The handle shaft of a busway switch needs a bearing where it passes through the enclosure's side. The shaft is 19.9 mm across, turns 90° and must last 8,000 operations, greased, indoors.

Measure along the shaft from the wall's outer face, outward positive. The wall is 1.5 mm sheet with a 3 mm frame plate behind it, and both have a 26.2 mm hole. The shaft's collar faces the bearing at -6 mm, and the handle's inner face is at 13.8. An interlock slide passes 15.4 mm from the shaft's axis, inward from -5.5.

In the worst case a hook stick pushes the handle with 250 N at 60.5 mm, 170 mm from the axis. The drive arm's pin then meets its stop with a lever of 25.4 mm: 250 x 170 / 25.4 = 1,670 N, acting at -6.75 mm.

We build 1,500 plugs a year with one bearing each.

Phosphor bronze runs well on a steel shaft and is soft enough to be spun over, so the bush is turned from bronze bar and riveted in by its own tail. The bore is reamed to 20 mm, 0.1 over the shaft.

A collar, 36 across and 13.5 long, stands outside the wall. The 26 mm tail passes through wall and frame and is spun out to a head 29 across and 1.5 high. That clamps both sheets together. The head's radius of 14.5 stays inside the 15.4 mm left by the slide.

The length matters because both loads tilt the shaft the same way. Over 19.5 mm the inner end carries (1,670 x 20.25 + 250 x 47) / 19.5 = 2.3 kN; a shorter bush would carry more. The same length leaves 0.3 mm of end play between the shaft's collar and the handle.

The part in build123d (millimetres):

```python
"""Bush."""

from build123d import *

SHEET = 1.5
FRAME_T = 3
HEAD_H = 1.5
WALL_GRIP = SHEET + FRAME_T
SHAFT_D = 20
BUSH_D = 26
BUSH_L = 13.5
ABOVE = (Align.CENTER, Align.CENTER, Align.MIN)


def shoulders(steps, z=0):
    """Cylinders of (diameter, length), one on the other."""
    for d, length in steps:
        with Locations((0, 0, z)):
            Cylinder(d / 2, length, align=ABOVE)
        z += length


blank = False
steps = [(BUSH_D + 10, BUSH_L)]
grip = WALL_GRIP
tail = BUSH_D
bore = SHAFT_D
nose = 0.5
head_h = HEAD_H
blank = blank

head = tail + 2 * HEAD_H
with BuildPart() as piece:
    shoulders(steps)
    chamfer(piece.edges().sort_by(Axis.Z)[-1], nose)
    end = (tail, head_h * (head**2 - bore**2) / (tail**2 - bore**2)) if blank else (head, head_h)
    shoulders([end, (tail, grip)], -grip - end[1])
    if bore:
        Hole(bore / 2)

result = piece.part
```
